This shaft hangs from a robot's turning motor and drives a gear far below it. We build 300 a year.

All depths are from the motor's mounting face, downwards. The motor shaft is 35 mm in diameter and ends at 70 mm, with a 10 mm key from 12 to 66 mm. The driven gear has module 3 and lies between 245 and 273 mm, its axis 108 mm away; it has 50 teeth. A 20 x 42 x 12 mm ball bearing starts at 276 mm, and its outer ring slides in the housing.

A fitter must be able to lift out motor, shaft and bearing together through a 90 mm bore. Peak torque is 100 N m in both directions, at up to 2,900 rpm. The lower end runs in grease.

The gear works 259 mm below the motor. Hung from the motor shaft alone, its 3.2 kN tooth load would bend that 35 mm shaft at about 200 MPa and tilt the teeth. So the lower end runs in the bearing, on a ground 20 mm journal.

The 108 mm distance gives 22 teeth, 72 mm outside, which passes the 90 mm bore. I cut them on the shaft itself: one piece of 42CrMo4, 268 mm long, with no joint between gear and shaft. The hub above is 54 mm in diameter, below the tooth root at 58.5 mm, so the hob runs out freely. The teeth are induction-hardened.

The hub takes 50 mm of the motor shaft in a ground bore with 0.02 mm of play. The key carries the torque, and an M8 set screw at a right angle to it stops the shaft from dropping. The bore goes 8 mm deeper than the motor shaft, so the two never touch end to end.

The keyway ends at 70 mm, 8 mm short of the bore's bottom. In a plain bore it would stop in solid metal there, and a slotting tool would have nowhere to run out. So the bore has a groove 44 mm in diameter from 70 to 78 mm. It clears the keyway's corners, which lie 42.8 mm across, and leaves 5 mm of wall in the hub.

The part in FreeCAD (millimetres):

```python
"""Pinion shaft. Its z = 0 is the hub's upper end, 20 mm below the motor's mounting face, and z points down.

GEAR_FLOOR, GEAR_FROM and COLUMN_TOP are heights in the robot, where that mounting face lies at 600.
"""

import math
import FreeCAD as App
import Part
from FreeCAD import Vector

PRESS = 0.02  # interference of bearing seats and pins
KEYED = 0.02  # play of a keyed hub on a motor's shaft
UP = Vector(0, 0, 1)
RIGHT = Vector(0, -1, 0)


def polar(r, angle):
    return Vector(r * math.cos(math.radians(angle)), r * math.sin(math.radians(angle)), 0)


def revolved(points):
    """The solid of an outline (diameter, z) about z."""
    corners = [Vector(d / 2, 0, z) for d, z in points]
    return Part.Face(Part.makePolygon(corners + corners[:1])).revolve(Vector(0, 0, 0), UP, 360)


def spur_gap(teeth, module, backlash):
    """The gap after the tooth on +x of an involute spur gear at 20 degrees, open past the tips."""
    pitch, pressure = module * teeth / 2, math.radians(20)
    base, root, tip = pitch * math.cos(pressure), pitch - 1.25 * module, pitch + module

    def half(r):
        roll = math.acos(min(base / r, 1))
        return math.degrees((math.pi * module / 2 - backlash) / (2 * pitch) + math.tan(pressure) - pressure - math.tan(roll) + roll)

    def flank(points):
        """The arc through the points, carried on past the tip."""
        arc = Part.Arc(*points)
        first, last = arc.FirstParameter, arc.LastParameter
        return Part.Arc(points[0], points[2], arc.value(last + 0.3 * (last - first)))

    low, step = max(base, root), 360 / teeth
    radii = (low, (low + tip) / 2, tip)
    fall = flank([polar(r, half(r)) for r in radii])
    rise = flank([polar(r, step - half(r)) for r in radii])
    feet = [polar(root, a) for a in (half(low), step - half(low))]
    curves = [Part.Arc(feet[0], polar(root, step / 2), feet[1]), rise,
              Part.LineSegment(rise.EndPoint, fall.EndPoint), fall]
    if low > root:
        curves += [Part.LineSegment(feet[1], rise.StartPoint), Part.LineSegment(fall.StartPoint, feet[0])]
    edges = Part.sortEdges([c.toShape() for c in curves])[0]
    return Part.Face(Part.Wire(edges))


BIG_MOTOR_SHAFT = 35
BIG_MOTOR_KEY = 10
PINION_BEARING = (20, 42, 12)  # 6004
GEAR_FLOOR = 324
GEAR_FROM = 327
GEAR_WIDTH = 28
MODULE = 3
PINION_TEETH = 22
BACKLASH = 0.1
COLUMN_TOP = 600
PINION_TOP = COLUMN_TOP - 20  # the pinion shaft is drawn from its hub downward
PINION_FROM, PINION_END = PINION_TOP - GEAR_FROM - GEAR_WIDTH, PINION_TOP - GEAR_FLOOR
PINION_KEYWAY = (BIG_MOTOR_KEY, BIG_MOTOR_SHAFT / 2 + 3.3, 50)  # DIN 6885: width, reach from the axis, length

chamfer = 0.5
hub = 54
tips = MODULE * (PINION_TEETH + 2)
gear_end = PINION_FROM + GEAR_WIDTH
seat = PINION_BEARING[0] + PRESS / 2
bottom = PINION_END + PINION_BEARING[2]
bore = BIG_MOTOR_SHAFT + KEYED

outside = [
    (hub - 2 * chamfer, 0), (hub, chamfer), (hub, PINION_FROM),
    (tips - 2 * chamfer, PINION_FROM), (tips, PINION_FROM + chamfer),
    (tips, gear_end - chamfer), (tips - 2 * chamfer, gear_end),
    (26, gear_end), (26, PINION_END - chamfer), (26 - 2 * chamfer, PINION_END),
    (seat, PINION_END), (seat, bottom - chamfer), (seat - 2 * chamfer, bottom),
]
inside = [
    (bore + 2 * chamfer, 0), (bore, chamfer), (bore, 50 - chamfer), (bore + 2 * chamfer, 50),
    (44, 50), (44, 58),  # the keyway's slotting tool runs out into the 44 groove
    (0, 58), (0, bottom),
]
shaft = revolved(outside + inside[::-1])

# set screw, through the hub's wall
shaft = shaft.cut(Part.makeCylinder(8 / 2, 13, Vector(0, hub / 2 + 1, 25), RIGHT))

# the gaps between the teeth
gap = spur_gap(PINION_TEETH, MODULE, BACKLASH).extrude(UP * (GEAR_WIDTH + 2))
gap.translate(UP * (PINION_FROM - 1))
shaft = shaft.cut([gap.rotated(Vector(0, 0, 0), UP, k * 360 / PINION_TEETH) for k in range(PINION_TEETH)])

width, reach, length = PINION_KEYWAY
shaft = shaft.cut(Part.makeBox(reach, width, length, Vector(0, -width / 2, 0)))

result = shaft
Part.show(result)
```
